Closes the bottom of an air cylinder; 1,500 a year. Datum: middle of the cover's sealing face, Z up into the cylinder. The bore is oblong, 31 x 18 mm. The housing's recess is 4 mm deep, 28 wide in X and open at both faces, Y ±15, swelling to 2.2 mm outside the bore. The customer's plate lies at Z -4. M2.5 threads are at (±7.5, 12.4), (-7.5, -12.4) and (4.5, -12.4). The piston must stop at Z 3.2, landing with 425 N. Air at 7 bar arrives through sealed 2.5 mm risers at (-11.5, ±11.1) and must get under the resting piston. Another riser, at (10.6, -11.7), feeds the far side. Customers may feed both sides through their plate instead of the hoses. Switch slots, 4.2 mm across at (±3, 12.7), must stay open downward.

The plate is 3.9 mm thick, so it stays 0.1 mm behind the mounting face and never holds the gripper off its seat. It is milled from 7075-T6 and anodised. Screw heads sink into notches over a 1.2 mm flange; 425 N on four M2.5 screws is about 31 MPa each.

A spigot 3.2 mm high enters the bore. Its rim stops the piston, and a groove round it holds a 1.2 mm O-ring squeezed by a quarter, so the seal needs no wide flat flange.

Air from the two risers turns into 1.6 mm cross drillings, closed by M2 plugs at the faces, and rises through a well. Notches 0.4 mm deep across the rim let it reach the edge of the resting piston too.

Two M3 holes serve the plate feed: one under the third riser, one at (-6.5, 0) opening below the piston. Each has a 5 mm seat for a 3 x 1 O-ring. The front edge is cut back for the switches.

The part in CadQuery (millimetres):

```python
"""Base cover. The origin is the middle of the face that closes the cylinder."""

from math import radians, tan
import cadquery as cq

THICK = 30
FACE_Y = THICK / 2
LEAD = 0.3  # lead-in chamfers
FREE_PLAY = 0.1  # on faces that carry nothing
BORE_L = 31
BORE_W = 18
GASKET_GLAND = 0.9
GASKET_W = 1.6
PORT_RING = 3
FACE_CORD = 1
FACE_GLAND = 0.75
RECESS_H, RECESS_L = 4, 28
RECESS_LAND, RECESS_R = 2.2, 3.5
COVER_T, FLANGE_T, NOTCH_W = 3.9, 1.2, 5
COVER_SCREW_X, COVER_SCREW_Y = 7.5, 12.4
KEYED_SCREW_X = 4.5  # one screw at the back stands out of the pattern, so the cover fits one way round only
COVER_SCREWS = [(COVER_SCREW_X, COVER_SCREW_Y), (-COVER_SCREW_X, COVER_SCREW_Y), (-COVER_SCREW_X, -COVER_SCREW_Y), (KEYED_SCREW_X, -COVER_SCREW_Y)]
SPIGOT_H, SPIGOT_PLAY, SPIGOT_RIM, SPIGOT_LAND = 3.2, 0.06, 2.5, 0.6  # a ring in the bore's mouth, on which the piston stops
WELL_L, WELL_W, WELL_H, FEED_D, FEED_H = 8, 3, 2.6, 2, 1.7
AIRWAY_H = 0.4  # lets the air past the spigot's rim
RISER_X = 11.5
RISER_Y = 11.1
CROSS_D, CROSS_L, CROSS_THREAD = 1.6, 12, 2.7  # cross drillings behind the M2 plugs
B_CROSS_Z = 2.4
BASE_PORT_A, BASE_PORT_B = (10.6, -11.7), (-(BORE_L - BORE_W) / 2, 0)  # M3, for a hoseless feed
BASE_PORTS = [BASE_PORT_A, BASE_PORT_B]
PORT_SEAT, PORT_SEAT_H = PORT_RING + 2 * FACE_CORD, FACE_GLAND - (RECESS_H - COVER_T)  # for 3 x 1 O-rings against a flat flange
B_RISERS = [(-RISER_X, RISER_Y), (-RISER_X, -RISER_Y)]
MOUNT_Y = 11
SLOT_X = 3
SLOT_Y = 12.7
SLOT_D = 4.2
CLEAR = {2.5: 2.7, 3: 3.4}


def level(z):
    """A horizontal workplane at height z."""
    return cq.Workplane("XY", origin=(0, 0, z))


def pointed(d, depth):
    """A hole that ends in the point of its 118 degree drill."""
    tip = depth + d / 2 / tan(radians(59))
    return (
        cq.Workplane("XZ")
        .polyline([(0, 0), (d / 2, 0), (d / 2, -depth), (0, -tip)])
        .close()
        .revolve(360, (0, 0), (0, 1))
    )


def recess_block(play=0, half_width=FACE_Y):
    """The base cover's recess: straight at the faces, swelling round the ends of the bore."""
    land = 2 * (RECESS_LAND - play)
    return (
        level(0)
        .rect(RECESS_L - 2 * play, 2 * half_width)
        .extrude(-COVER_T)
        .union(level(0).slot2D(BORE_L + land, BORE_W + land).extrude(-COVER_T))
        .edges("|Z")
        .filter(lambda e: 1 < abs(e.Center().y) < MOUNT_Y)
        .fillet(RECESS_R + play)
    )


def bore_outline(inset=0, z=0):
    """The cylinder's oblong, drawn in all round."""
    return level(z).slot2D(BORE_L - 2 * inset, BORE_W - 2 * inset)


def switch_way():
    """The cut-back that lets switches and their leads pass the base cover."""
    return (
        level(0)
        .center(0, SLOT_Y + SLOT_D)
        .rect(2 * SLOT_X + SLOT_D, 3 * SLOT_D)
        .extrude(-COVER_T)
        .edges("|Z")
        .fillet(SLOT_D / 2)
    )


def head_notches():
    """The room for the heads of two cover screws, open to the face."""
    return (
        level(-FLANGE_T)
        .pushPoints([(COVER_SCREW_X, COVER_SCREW_Y), (-COVER_SCREW_X, COVER_SCREW_Y)])
        .circle(NOTCH_W / 2)
        .extrude(-COVER_T)
        .moveTo(0, COVER_SCREW_Y + NOTCH_W / 2)
        .rect(2 * COVER_SCREW_X + NOTCH_W, NOTCH_W)
        .extrude(-COVER_T)
        .moveTo(0, SLOT_Y - SLOT_D / 2 + NOTCH_W / 2)
        .rect(2 * COVER_SCREW_X, NOTCH_W)
        .extrude(-COVER_T)
    )


cover = recess_block(FREE_PLAY).cut(switch_way())

# Screw notches: one across the sensor grooves, two at the back
back_notches = (
    level(-FLANGE_T)
    .pushPoints([(x, y - NOTCH_W / 2) for x, y in COVER_SCREWS if y < 0])
    .slot2D(2 * NOTCH_W, NOTCH_W, 90)
    .extrude(-COVER_T)
)
screw_holes = level(0).pushPoints(COVER_SCREWS).circle(CLEAR[2.5] / 2).extrude(-COVER_T)
cover = cover.cut(head_notches()).cut(back_notches).cut(screw_holes)

# Spigot, with the gasket's groove
groove = (
    bore_outline(z=SPIGOT_LAND)
    .extrude(GASKET_W)
    .cut(bore_outline(GASKET_GLAND, SPIGOT_LAND).extrude(GASKET_W))
)
spigot = (
    bore_outline(SPIGOT_PLAY)
    .extrude(SPIGOT_H)
    .faces(">Z")
    .edges()
    .chamfer(LEAD)
    .cut(groove)
    .cut(bore_outline(SPIGOT_RIM).extrude(SPIGOT_H))
)
cover = cover.union(spigot)

# B's air: down from the risers, along the cross drillings, up the well and over the spigot's rim
well = level(-WELL_H).center(-RISER_X, 0).slot2D(WELL_L, WELL_W, 90).extrude(WELL_H + SPIGOT_H)
airway = level(SPIGOT_H).rect(WELL_W, BORE_W).extrude(-AIRWAY_H)
cover = cover.cut(well).cut(airway)
for x, y in B_RISERS:
    cover = cover.cut(pointed(FEED_D, FEED_H).translate((x, y, 0)))
cross_drillings = (
    cq.Workplane("XZ", origin=(-RISER_X, FACE_Y, B_CROSS_Z - RECESS_H))
    .circle(2 / 2)
    .extrude(CROSS_THREAD)
    .moveTo(0, 0)
    .circle(CROSS_D / 2)
    .extrude(CROSS_L)
)
cover = cover.cut(cross_drillings).cut(cross_drillings.mirror("XZ"))

# Hoseless ports, with their O-rings' seats
ports = level(-COVER_T).pushPoints(BASE_PORTS).circle(3 / 2).extrude(COVER_T)
seats = level(-COVER_T).pushPoints(BASE_PORTS).circle(PORT_SEAT / 2).extrude(PORT_SEAT_H)
cover = cover.cut(ports).cut(seats)

result = cover
```
